A hand-sized vacuum gripper needs an outer wall that people grip, read and touch. The pull of the load bypasses it. Heights are from the tool face; angles run anticlockwise from above, with the front at 270°.

- Below: a base disc 54 across, top at z = 3, with four bosses 8.4 across on a 46 circle at 0, 90, 180 and 270°.
- Inside: a carrier disc 56.8 across, z 8.5 to 10.5, which holds the shell down; a round board 58.4 across at z = 48.9. Both have a notch at 225°.
- Above: a band 63 across from z = 50.15, with a skirt of inner radius 30.5 and a 3 wide tab at 135°.
- Two 13 x 13 touch foils at z = 25.3, 28° each side of the front, and a 15 x 15 antenna at z = 22.5, 0°, must be placed without a jig.
- Shows two keys, a six-step scale, open and locked marks 15° apart, and a label field.
- Twisted by hand to lock. Outside diameter up to 70.
- 1,500 a year, dry indoor use.

Touch works through plastic, so the wall has no key openings. It is PC-ABS, 2.1 thick, moulded with 0.6° of draft, and 63 across at the top to meet the band.

Keys and scale are sunk 0.45, which leaves 1.65 of wall. One slide forms them, and another the side marks. Three shallow flutes, 0.7 deep, give fingers a hold, and two of them border the front slide's panel.

A sill inside the foot rests on the base disc, and its four notches fit the bosses, so the shell can't turn when it is twisted. Four ribs reach up to the carrier, which clamps the shell between itself and the base. The gap from the base disc at z = 3 to the carrier at z = 8.5 is 5.5. Ribs that ended at z = 8.5 would just fill it, so nothing would be squeezed and a shell moulded slightly short would rattle. They therefore end at z = 8.6: the shell measures 5.6 there and is squeezed by 0.1, and the carrier's rim can flex by that much. A long rib at 225° keys carrier and board to the same angle.

Low shelves with side stops place each foil for gluing. At the top, a lip 1.3 high enters the band's skirt with 0.2 play, and a notch of 3.4 takes the tab.

The model, in build123d:

```python
"""Shell."""

from math import cos, degrees, radians, sin, tan
from build123d import *

BODY_R, BOSS_R, BOSS_H = 31.5, 27, 2
SHELL_TOP = 49.9
FRONT = 270
WALL = 2.1
DRAFT = 0.6
SLOPE = tan(radians(DRAFT))
SHELL_EDGE_R = 3
FLUTE_ANGLES, FLUTE_R, FLUTE_DEPTH, FLUTE_TOP, FLUTE_FOOT_DEPTH = (90, 210, 330), 17, 0.7, 47.2, 0.4
KEY_Z, KEY_ANGLE, KEY_BASE_X, KEY_TIP_X, KEY_HALF = 25.3, 28, 9.5, 21, 6.6
KEY_EYE_BASE_X, KEY_EYE_TIP_X, KEY_EYE_HALF, KEY_CORNER, KEY_BORDER = 11.7, 16.3, 2.5, 1.4, 0.6
SCALE_COUNT, SCALE_PITCH, SCALE_GAP, SCALE_Z, SCALE_LOW, SCALE_HIGH = 6, 17, 1.5, 43.5, 0.8, 3.7
RELIEF, MARK_DEPTH = 0.45, 0.15
INDEX_ANGLE, INDEX_Z = -2.5, 47.5
LABEL_FROM, LABEL_ARC, LABEL_H = 31, 42, 14
LIP_H = 1.3
LIP_R = 30.3
TAB_ANGLE = 135
TAB_W = 3
SILL_R, SILL_TOP, SILL_PLAY, CRUSH_ANGLES = 25.8, 4.6, 0.2, (25, 150, 210, 335)
RIB_W, RIB_H = 1.2, 1.2
CRUSH = 0.1  # by which the four ribs stand higher than the carrier's underside
TWIST = 15
TOOL_ANGLES = (45, 135, 225, 315)
CHASSIS_ANGLE = 45
BASE_T = 3
BASE_TOP = 8.5
CARRIER_R = 28.4
ELECTRODE_W = 13
ELECTRODE_H = 13
FOIL_T = 0.3
FOIL_STOP = 0.4
COIL_ANGLE = 0
COIL_W = 15
COIL_Z = 22.5
KEY_ANGLES = (FRONT - KEY_ANGLE, FRONT + KEY_ANGLE)


def polar(r, angle, *z):
    return (r * cos(radians(angle)), r * sin(radians(angle)), *z)


def shell_r(z):
    """The shell's outer radius at a height."""
    return BODY_R - (SHELL_TOP - z) * SLOPE


def profile(*points, rounds=()):
    """A half section through (r, z) points; rounds: (index, radius) of the corners that are blended."""
    with BuildSketch(Plane.XZ) as section:
        Polygon(*points, align=None)
        for k, radius in rounds:
            fillet(section.vertices().sort_by_distance((*points[k], 0))[0], radius)
    return section.sketch


def sector(r0, r1, start, end, z=0, corner=0):
    """A piece of a ring between two angles."""
    with BuildSketch(Plane.XY.offset(z)) as piece:
        with BuildLine():
            for r in (r0, r1):
                CenterArc((0, 0), r, start, end - start)
            for angle in (start, end):
                Line(polar(r0, angle), polar(r1, angle))
        make_face()
        if corner:
            fillet(piece.vertices(), corner)
    return piece.sketch


def shell_skin(depth):
    """The outermost layer of the shell's wall, in which its marks lie."""
    with BuildPart() as skin:
        top = SHELL_TOP + 1
        revolve(profile((shell_r(10) - depth, 10), (BODY_R + 1, 10), (BODY_R + 1, top), (shell_r(top) - depth, top)), Axis.Z)
    return skin.part


def flute():
    """A shallow groove down the wall, which follows the round edge and runs out under the shell."""
    bend = SHELL_EDGE_R - FLUTE_DEPTH
    z = BOSS_H + FLUTE_FOOT_DEPTH + bend
    lean = Plane((shell_r(z) - FLUTE_DEPTH, 0, z), x_dir=(1, 0, -SLOPE), z_dir=(SLOPE, 0, 1))
    with BuildPart() as cutter:
        with BuildSketch(lean) as section:
            with Locations((FLUTE_R, 0)):
                Circle(FLUTE_R)
            Rectangle(3 * FLUTE_DEPTH, FLUTE_R, mode=Mode.INTERSECT)
        extrude(amount=SHELL_TOP)
        revolve(section.sketch, Axis(lean.origin - lean.x_dir * bend, (0, 1, 0)), 90 - DRAFT)
        extrude(cutter.faces().sort_by(Axis.X)[0], SHELL_EDGE_R / 2)
        split(bisect_by=Plane((BODY_R, 0, FLUTE_TOP + 0.5), z_dir=(-2, 0, 1)), keep=Keep.BOTTOM)
    return cutter.part


def key_marks(border, depth):
    """The two touch keys, so far inside their outline."""
    with BuildPart() as marks:
        with BuildSketch(Plane.XZ) as face:
            with Locations((0, KEY_Z)):
                Polygon((KEY_BASE_X, -KEY_HALF), (KEY_TIP_X, 0), (KEY_BASE_X, KEY_HALF), align=None)
                fillet(face.vertices(), KEY_CORNER)
                if border:
                    offset(amount=-border)
                Polygon((KEY_EYE_BASE_X, -KEY_EYE_HALF), (KEY_EYE_TIP_X, 0), (KEY_EYE_BASE_X, KEY_EYE_HALF), align=None, mode=Mode.SUBTRACT)
            mirror(about=Plane.YZ)
        extrude(amount=BODY_R + 1)
        add(shell_skin(depth), mode=Mode.INTERSECT)
    return marks.part


def scale_marks():
    """The six ticks of the threshold scale."""
    with BuildPart() as marks:
        with BuildSketch(Plane.XZ):
            span = SCALE_COUNT * SCALE_PITCH
            for k in range(SCALE_COUNT):
                ends = (k * SCALE_PITCH + SCALE_GAP / 2, (k + 1) * SCALE_PITCH - SCALE_GAP / 2)
                x0, x1 = (BODY_R * sin(radians(a - span / 2)) for a in ends)
                z0, z1 = (SCALE_Z + SCALE_LOW + (SCALE_HIGH - SCALE_LOW) * a / span for a in ends)
                Polygon((x0, SCALE_Z), (x1, SCALE_Z), (x1, z1), (x0, z0), align=None)
        extrude(amount=BODY_R + 1)
        add(shell_skin(RELIEF), mode=Mode.INTERSECT)
    return marks.part


def side_marks():
    """The bayonet's open and locked marks, and the field for the type label."""
    with BuildPart() as marks:
        with BuildSketch(Plane.YZ):
            with Locations((BODY_R * sin(radians(INDEX_ANGLE)), INDEX_Z)):
                Rectangle(1, 2.6)
            with Locations((BODY_R * sin(radians(INDEX_ANGLE + TWIST)), INDEX_Z - 0.4)):
                RegularPolygon(1.6, 3, rotation=90)
            y0, y1 = (BODY_R * sin(radians(a)) for a in (LABEL_FROM, LABEL_FROM + LABEL_ARC))
            with Locations((y0, SHELL_TOP - LABEL_H)):
                Rectangle(y1 - y0, LABEL_H + 0.5, align=Align.MIN)
        extrude(amount=BODY_R + 1)
        add(shell_skin(MARK_DEPTH), mode=Mode.INTERSECT)
    return marks.part


def foil_corner(angle, width, height, z):
    """A low shelf and a side stop inside the shell, which place a foil for gluing."""
    edge = angle + degrees((width / 2 + 0.1) / (shell_r(z) - WALL - FOIL_T))
    with BuildPart() as corner:
        for top, start, arc in ((z - height / 2 - 0.1, edge - 6, 8), (z, edge, 2)):
            low, high = (shell_r(level) - WALL for level in (SILL_TOP, top))
            section = profile((low - FOIL_STOP, SILL_TOP), (low + FOIL_STOP, SILL_TOP), (high + FOIL_STOP, top), (high - FOIL_STOP, top))
            revolve(section.rotate(Axis.Z, start), Axis.Z, arc)
    return corner.part


with BuildPart() as shell:
    top = SHELL_TOP + LIP_H
    revolve(profile((BOSS_R + SILL_PLAY, BOSS_H), (shell_r(BOSS_H), BOSS_H), (BODY_R, SHELL_TOP), (LIP_R, SHELL_TOP), (LIP_R, top),
                    (shell_r(top) - WALL, top), (shell_r(SILL_TOP) - WALL, SILL_TOP), (SILL_R, SILL_TOP), (SILL_R, BASE_T),
                    (BOSS_R + SILL_PLAY, BASE_T), rounds=((1, SHELL_EDGE_R), (6, 1))), Axis.Z)
    groove = flute()
    with Locations(*[Rot(0, 0, a) for a in FLUTE_ANGLES]):
        add(groove, mode=Mode.SUBTRACT)
    for marks in (key_marks(0, MARK_DEPTH), key_marks(KEY_BORDER, RELIEF), scale_marks(), side_marks()):
        add(marks, mode=Mode.SUBTRACT)
    for a, width, height, z in (*[(a, ELECTRODE_W, ELECTRODE_H, KEY_Z) for a in KEY_ANGLES], (COIL_ANGLE, COIL_W, COIL_W, COIL_Z)):
        add(foil_corner(a, width, height, z))
    for a in TOOL_ANGLES:  # notches that clock the shell on the base's bosses
        extrude(sector(SILL_R - 1, BOSS_R + SILL_PLAY, a + CHASSIS_ANGLE - 7.5, a + CHASSIS_ANGLE + 7.5, BASE_T), WALL, mode=Mode.SUBTRACT)
    with BuildSketch(Plane.XY.offset(SILL_TOP)):
        with Locations(*[Rot(0, 0, CHASSIS_ANGLE + a) * Pos(CARRIER_R - 0.4, 0) for a in CRUSH_ANGLES]):
            Rectangle(3, RIB_W)
    extrude(amount=BASE_TOP + CRUSH - SILL_TOP, taper=DRAFT)  # ribs by which the carrier clamps the shell
    with BuildSketch(Plane.XY.offset(SILL_TOP)):  # key for carrier and main board
        with Locations(Rot(0, 0, CHASSIS_ANGLE + 180) * Pos(shell_r(SILL_TOP) - WALL - 0.2, 0)):
            Rectangle(2 * RIB_H + 0.2, RIB_W + 0.8)
    extrude(amount=SHELL_TOP - SILL_TOP, taper=0.5)
    with Locations(Pos(*polar(LIP_R - 0.5, TAB_ANGLE, top)) * Rot(0, 0, TAB_ANGLE)):  # notch for the cover's tab
        Box(2, TAB_W + 0.4, 2 * LIP_H, mode=Mode.SUBTRACT)

result = shell.part
```
